The owner opens this cover on top of a pool cleaner to lift out the filter canister. Coordinates: x forward, z up from the floor under the rear axle, y from the middle.

- Hinge axis at x 65, z 277, on two 3 mm pins held in towers at y ±30.4 to ±33.8.
- It must stay open by itself. A fixed stop face stands at x 93.3, up to z 240, between the towers.
- Shut, it rests on a bulkhead at x 265, z 218, and holds the canister, whose cover has its top at z 223.4, within 1 mm. The canister's handle rises to z 256, from x 128 to 234, 9 mm each side.
- The chassis' side walls have their inner faces at y ±130.8 behind the bulkhead and ±129.4 ahead of it. Their rim falls from z 237 at x 124 to z 218 at x 258.
- The rear cover adjoins it at x 68.5, and at x 107 to 116 outside y ±117, with a gap of 0.8 mm; both share one surface. The nose lies 0.8 mm under its front edge.
- It carries a window 2.2 mm thick, from the hinge edge to x 205, up to 113 mm each side.
- A latch is screwed under it at x 283, y ±33, z 217.5. Its button needs an opening from x 271 to 294, up to 56 mm wide.
- Sun and chlorine; 30,000 a year.

The lid has to stay open without a stay or spring. I let it swing 110°, 20° more than a right angle. But the lid falls away toward its front: shut, its weight with window and latch lies about 122 mm ahead of the hinge and 26 mm below it, 12° under level. Open, the weight therefore leans only about 8° past upright, 17 mm behind the hinge. That holds it on level ground, but not if the cleaner stands more than 8° nose down. Two arms run on about 50 mm behind the hinge and meet the stop face there. They continue forward as two spars under the skin, 3.2 mm thick at the hinge and thinner toward the front, so that they don't mark the visible surface.

ASA stands the sun, and one moulding takes in all the fittings. The skin is 2.5 mm. The window lies on a ledge 7 mm wide, sunk so that both surfaces are flush.

Under the skin, a cross rib rests on the bulkhead. Two short ribs end 0.4 mm above the canister and hold it down. Lips along both sides reach down inside the chassis' walls. At 1.4 mm, with 1° of draft a side, the cross rib would be up to 2.3 mm thick where it meets the 2.5 mm skin, the short ribs 2.4 mm and the lips up to 2.1 mm, and they would mark the visible surface. So the ribs are 1 mm at their lower edges and the lips, whose edge follows the falling rim, 0.9 to 1.2 mm, all with 0.5° of draft a side; that leaves at most about 1.5 mm at the skin. Two bosses take the latch's screws. The hinge lugs grip the pins, which turn in the towers.

The model, in build123d:

```python
"""Lid."""

import math
from functools import cache
from build123d import *

DRAFT = 1
DEEP_DRAFT = 0.6  # spars and screw holes
SKIN = 2.5  # wall of the covers
RIB_T, RIB_DRAFT = 1, 0.5  # ribs and lips under the skin, thin enough not to mark it
FAR = 200  # a reach that clears the body's half width
SMALL_SCREW = dict(d=3.5, long=13, pilot=2.8, clear=3.9, boss=7.5)
PRESS = 0.08
TOP_ROWS = [(-60, 273, 63, 270, 80, 256, 253.5, 250), (0, 277.5, 67, 274, 83, 260, 255, 250), (60, 281, 70, 276, 86, 262, 255, 249), (120, 279, 68, 273, 84, 259, 252.5, 246.5),
            (180, 271, 65, 266, 81, 253.5, 247, 241.5), (235, 257.5, 63, 252.5, 81, 244.5, 237, 231), (280, 239, 62, 235.5, 81, 230.5, 222.5, 216), (322, 210, 62, 207, 81, 203.5, 197, 191.5)]
SHOULDER_Y = 130
HUMP_R = 8
BAND_R = 2
SEAM_LINE = [(-70, 243), (0, 242.5), (73, 242), (124, 241), (165, 238), (226, 231), (267, 221.5), (291, 212.5), (308, 208.5), (330, 207.5), (400, 207)]
BAND_Z, BAND_LEAN = 241, 15  # the steep band round the lid and the rear cover
BAND = [(-50, 60), (-44, 138, 8), (88, 151, 20), (128, 137, 20), (200, 135.5), (281, 130.5, 6), (291, 104, 20), (295, 54), (301, 44)]
TAIL_SLOPE = [(-47, 254), (-25, 274)]
LID_PLAN = [(68.5, 117), (107, 117), (116, 165), (309.3, 165)]
WINDOW_PLAN = [(60, 113), (205, 113, 3), (196, 81), (186, 65), (183, 30)]
WINDOW_T, LEDGE_W = 2.2, 7
HINGE = (65, 277)
HINGE_R = 3.3
HINGE_PIN_D = 3
LID_LUG_Y, SPAR_Y, SPAR_FRONT = (20, 30), (26.2, 29.4), [(190, 250, 60), (265, 232)]  # two spars under the lid
SPAR_TAPER, SPAR_FRONT_T = (100, 180), 1.6  # they thin out before they reach the glossy skin
ARM_TIP, ARM_R, ARM_SLOPE, ARM_TOP = (16, 269), 4, 18, 273.4  # they run on behind the hinge, and stop the open lid
BRACKET_Z = 237
NOSE_X = 284
BUTTON = [(271, -28, 4), (294, -23, 4), (294, 23, 4), (271, 28, 4)]
LATCH_FRAME_Z = 215
LATCH_SCREW = (283, 33)
RIM_LINE = [(-60, 212), (-38, BRACKET_Z), (124, BRACKET_Z), (200, 229), (258, 218), (269, 218), (274, 212), (296, 205.5), (300, 184), (335, 135), (360, 135)]
BULKHEAD_X = (262.4, 267.5)
BASKET_Z = (39, 219)
BASKET_WALL = 2.2
HOLD_DOWN = (228, 55)


def tan(degrees):
    return math.tan(math.radians(degrees))


def both_sides(half):
    """A plan from its left half, which runs from the rear to the front."""
    return [(p[0], -p[1], *p[2:]) for p in half] + half[::-1]


def oblong(x0, x1, y0, y1, r=0):
    return [(x0, y0, r), (x1, y0, r), (x1, y1, r), (x0, y1, r)]


def outline(points, z=0, grow=0):
    """A closed wire through anticlockwise points (x, y, corner radius), its sides moved out by grow (one figure, or one a side)."""
    n, spots = len(points), [Vector(p[0], p[1], z) for p in points]
    grow = list(grow) if isinstance(grow, (list, tuple)) else [grow] * n
    ways = [(spots[(k + 1) % n] - spots[k]).normalized() for k in range(n)]
    ends = []
    for k, p in enumerate(points):
        a, b, sine = ways[k - 1], ways[k], ways[k - 1].cross(ways[k]).Z
        corner = spots[k] + (a * grow[k] - b * grow[k - 1]) / sine
        if len(p) > 2 and p[2]:
            r = max(p[2] + math.copysign(1, sine) * min(grow[k - 1], grow[k]), 0.4)
            back = r * abs(sine) / (1 + a.dot(b))
            ends.append((corner - a * back, corner + (b - a).normalized() * (math.hypot(r, back) - r), corner + b * back))
        else:
            ends.append((corner,))
    edges = []
    for here, there in zip(ends, ends[1:] + ends[:1]):
        edges += [Edge.make_three_point_arc(*here)] if len(here) > 1 else []
        edges.append(Edge.make_line(here[-1], there[0]))
    return Wire(edges)


def tapered(points, z0, z1, draft=DRAFT, grow=0, at=Plane.XY, level=None):
    """An extrusion from z0 to z1 that narrows toward z1 by draft (one angle, or one a side). The outline holds at level, or else at z0; grow moves its faces out."""
    if not draft:
        return at * Solid.extrude(Face(outline(points, z0, grow)), (0, 0, z1 - z0))
    drafts = draft if isinstance(draft, (list, tuple)) else [draft] * len(points)
    level, way = z0 if level is None else level, math.copysign(1, z1 - z0)
    loft = Solid.make_loft([outline(points, z, [grow / math.cos(math.radians(d)) - (z - level) * way * tan(d) for d in drafts]) for z in (z0, z1)], ruled=True)
    flat = lambda face: Face(Wire.make_polygon([e @ 0 for e in face.outer_wire().order_edges()]))
    return at * Solid(Shell([flat(f) if f.geom_type == GeomType.BSPLINE and f.is_planar else f for f in loft.faces()]))


def peg(x, y, z0, z1, d, draft=DRAFT, at=Plane.XY):
    """A round boss or core pin, d across at z0, that narrows toward z1."""
    base = Plane((x, y, z0), x_dir=(1, 0, 0), z_dir=(0, 0, z1 - z0))
    return at * (Solid.make_cone(d / 2, d / 2 - abs(z1 - z0) * tan(draft), abs(z1 - z0), base) if draft else Solid.make_cylinder(d / 2, abs(z1 - z0), base))


def pilot(x, y, mouth, floor, screw, at=Plane.XY):
    """The cored hole for a thread-forming screw; it has its size half way along the thread."""
    return peg(x, y, mouth, floor, screw["pilot"] + (screw["long"] - 3) * tan(DEEP_DRAFT), DEEP_DRAFT, at)


def across(points, y0=-FAR, y1=FAR, grow=0):
    """A side outline (x, z) drawn across the robot."""
    return tapered(points, -y1, -y0, 0, grow, Plane.XZ)


def both(shapes):
    """Shapes of one side and their mirror images."""
    return [*shapes, *(s.mirror(Plane.XZ) for s in shapes)]


def common(first, *others):
    for other in others:
        first = Compound((first & other).solids())
    return first


def bounded_by(solid, faces, count):
    """The edges of a solid that belong to so many of these faces: 1 gives their rim, 2 the creases between them."""
    rims = [edge for face in faces for edge in face.edges()]
    return [edge for edge in solid.edges() if sum(edge.is_same(rim) for rim in rims) == count]


@cache
def top_skin(inset=0):
    """The crowned top with its hump, which fades toward the nose."""
    sections = []
    for k, (x, crown, hump_y, hump_z, foot_y, foot_z, shoulder, edge) in enumerate(TOP_ROWS):
        before, after = TOP_ROWS[max(k - 1, 0)], TOP_ROWS[min(k + 1, len(TOP_ROWS) - 1)]
        down, shift = inset * math.hypot(1, (after[1] - before[1]) / (after[0] - before[0])), inset * (hump_z - foot_z) / 40
        half = [(hump_y - shift, hump_z), (foot_y - shift, foot_z), (SHOULDER_Y, shoulder), (SHOULDER_Y + 30, edge), (SHOULDER_Y + 30, 170)]
        left, right = ([Vector(x, s * y, z - down) for y, z in half] for s in (1, -1))
        edges = [Edge.make_three_point_arc(right[0], (x, 0, crown - down), left[0]), Edge.make_line(*left[:2]), Edge.make_three_point_arc(*left[1:4]), Edge.make_line(*left[3:]),
                 Edge.make_line(left[4], right[4]), Edge.make_line(right[4], right[3]), Edge.make_three_point_arc(*right[3:0:-1]), Edge.make_line(right[1], right[0])]
        section = Face(Wire(edges))
        for corners, r in (((left[0], right[0]), HUMP_R - inset), ((left[1], right[1]), HUMP_R + inset)):
            section = section.fillet_2d(r, [section.vertices().sort_by_distance(corner)[0] for corner in corners])
        sections.append(section.outer_wire())
    return Solid.make_loft(sections)


@cache
def under_seam(lift=0):
    """All that lies under the seam between the top covers and the body."""
    line = [Vector(x, -FAR, z + lift) for x, z in SEAM_LINE]
    corners = [line[-1], Vector(line[-1].X, -FAR, 0), Vector(line[0].X, -FAR, 0), line[0]]
    return Solid.extrude(Face(Wire([Edge.make_spline(line), *(Edge.make_line(a, b) for a, b in zip(corners, corners[1:]))])), (0, 2 * FAR, 0))


@cache
def top_body(inset=0):
    plan = both_sides(BAND)
    leans = [DRAFT if max(a[0], b[0]) < 0 else BAND_LEAN for a, b in zip(plan, plan[1:] + plan[:1])]
    (x0, z0), (x1, z1) = TAIL_SLOPE
    ahead = across([(3 * x0 - 2 * x1, 3 * z0 - 2 * z1), (3 * x0 - 2 * x1, 150), (400, 150), (400, 2 * z1 - z0), (2 * x1 - x0, 2 * z1 - z0)], grow=-inset)
    return common(top_skin(inset), tapered(plan, 195 - inset, 284, leans, -inset, level=BAND_Z), ahead)


@cache
def top_shell():
    body = top_body().solid()
    crown = [f for f in body.faces().filter_by(GeomType.BSPLINE) if f.normal_at().Z > 0.5]
    return body.fillet(BAND_R, [e for e in bounded_by(body, crown, 1) if e.center().X > 0]) - top_body(SKIN) - under_seam()


def lid_plan(grow=0):
    return tapered(both_sides(LID_PLAN), 150, 300, 0, grow)


def window_plan(grow=0, rear=0):
    return tapered(both_sides([(WINDOW_PLAN[0][0] + rear, WINDOW_PLAN[0][1]), *WINDOW_PLAN[1:]]), 225, 300, 0, grow)


def hinge_lug(y0, y1, r, neck):
    with BuildPart() as lug:
        with BuildSketch(Plane.XZ.offset(-y1)):
            with Locations(HINGE):
                Circle(r)
            Polygon(*neck, align=None)
        extrude(amount=y1 - y0)
    return lug.part


def lid_spar():
    (x, z), (tip_x, tip_z), front, edge = HINGE, ARM_TIP, SPAR_FRONT[-1][0], LID_PLAN[0][0] + 0.5
    heel = (tip_x - ARM_R, tip_z - ARM_R * tan(45 - ARM_SLOPE / 2), ARM_R)
    side = [(heel[0] - 0.05, ARM_TOP), heel, (x, heel[1] - (x - heel[0]) * tan(ARM_SLOPE), 40), *SPAR_FRONT, (front, 290), (edge, 290), (edge, z - 2), (x - 2.5, z - 2), (x - 9, ARM_TOP)]
    inner, outer = SPAR_Y
    plan = [(0, inner), (SPAR_TAPER[0], inner), (SPAR_TAPER[1], outer - SPAR_FRONT_T - 0.2), (300, outer - SPAR_FRONT_T - 0.5), (300, outer), (0, outer)]
    return common(across(side), tapered(plan, 220, 285, -DEEP_DRAFT, level=ARM_TOP))


def over_rim(lift=0):
    return across([*RIM_LINE, (RIM_LINE[-1][0], 300), (RIM_LINE[0][0], 300)], grow=-lift)


x, z = HINGE
inside, middle = top_body(SKIN / 2), sum(SPAR_Y) / 2
bars = both([tapered(oblong(x, 220, middle - LEDGE_W / 2, middle + LEDGE_W / 2), 220, 305, 0)])
with BuildPart() as lid:
    add(top_shell())
    add(common(window_plan(2.5), top_skin(SKIN / 2)) - top_skin(WINDOW_T + SKIN))  # ledge under the window
    add(window_plan(-LEDGE_W, 10) - bars, mode=Mode.SUBTRACT)
    add(lid_plan(), mode=Mode.INTERSECT)
    add(both([common(lid_spar(), inside)]))
    add([window_plan(0.3) - top_skin(WINDOW_T + 0.05), tapered(BUTTON, 215, 260, 0, 0.6)], mode=Mode.SUBTRACT)
    add(both([hinge_lug(*LID_LUG_Y, HINGE_R, [(x - HINGE_R - 0.1, ARM_TOP), (x + 1, ARM_TOP), (x + 10, z - 2.2), (x + 10, z + 0.3), (x, z + 0.3), (x - HINGE_R + 0.02, z)])]))
    add(peg(x, z, -40, 40, HINGE_PIN_D - PRESS, 0, Plane.XZ), mode=Mode.SUBTRACT)
    rest, frame = RIM_LINE[4][1] + 0.05, LATCH_FRAME_Z + SKIN
    ribs = [tapered(oblong(BULKHEAD_X[0] + 2.4, BULKHEAD_X[0] + 2.4 + RIB_T, -128, 128), rest, 260, -RIB_DRAFT)]  # the shut lid rests on it
    ribs += both([peg(*LATCH_SCREW, frame, 245, SMALL_SCREW["boss"], -DRAFT), tapered(oblong(HOLD_DOWN[0] - 8, HOLD_DOWN[0] + 8, HOLD_DOWN[1], HOLD_DOWN[1] + RIB_T), BASKET_Z[1] + 2 * BASKET_WALL + 0.4, 262, -RIB_DRAFT)])
    ribs += both([tapered(oblong(LID_PLAN[1][0] + 8, BULKHEAD_X[0] - 6, 128.8 - RIB_T, 128.8), 215, 260, -RIB_DRAFT, level=222) & over_rim(-3)])  # lips inside the chassis' rim
    ribs += both([tapered(oblong(BULKHEAD_X[1] + 3, NOSE_X - 3, 128.8 - RIB_T, 128.8), 214, 260, -RIB_DRAFT)])
    add([common(rib, inside) for rib in ribs])
    add(both([pilot(*LATCH_SCREW, frame, frame + 15, SMALL_SCREW)]), mode=Mode.SUBTRACT)

result = lid.part
```
